Dust and splashes must stay out of a motor housing in a robot's elbow. The joint to be sealed lies between the housing's round end and a rigid cap.

- Housing rim: machined flat, Ø159 inside and Ø172 outside, with a 15 mm boss round each screw.
- Cap's land: Ø140 to Ø171.
- Four M5 screws on Ø161, 90° apart, pull the cap down.
- The closed joint is 0.8 mm thick.
- Gear grease may reach the seal from inside.
- The cap comes off for service, and the seal should go back on in place.
- Protection: IP54.
- 150 a year.

NBR stands grease, and a flat ring cut from 1 mm sheet closes to 0.8 mm, a squeeze of a fifth. That is enough for two machined faces.

The ring runs from Ø157 to Ø171. It stays inside the cap's edge, so no rubber shows, and covers all but the outer 0.5 mm of the rim, with about 1 mm to spare on the inside. The screws sit close to the ring's inner edge: in a plain ring their 5.5 mm holes would break through it. Each hole therefore has an eye of 9.9 mm, which bulges inward over the housing's boss. The four eyes also hold the ring in place while the cap goes on.

The model, in CadQuery:

```python
"""Elbow cap gasket."""

import math
import cadquery as cq

GASKET_T = 1
ELBOW_R = 88.5
CLEAR = {3: 3.4, 4: 4.5, 5: 5.5, 6: 6.6, 8: 9, 10: 11, 12: 13.5}


def polar(r, angle, centre=(0, 0)):
    return (centre[0] + r * math.cos(math.radians(angle)), centre[1] + r * math.sin(math.radians(angle)))


def circle_of(d, count, first=0):
    return [polar(d / 2, first + 360 * k / count) for k in range(count)]


CAP_SCREWS = circle_of(2 * ELBOW_R - 16, 4)
CAP_R = ELBOW_R - 2.5
d = 5

ring = cq.Workplane("XY").circle(CAP_R - 0.5).circle(ELBOW_R - 10).extrude(GASKET_T)
screws = cq.Workplane("XY").pushPoints(CAP_SCREWS)

result = (
    ring
    .union(screws.circle(CLEAR[d] / 2 + 2.2).extrude(GASKET_T))
    .cut(screws.circle(CLEAR[d] / 2).extrude(GASKET_T))
)
```
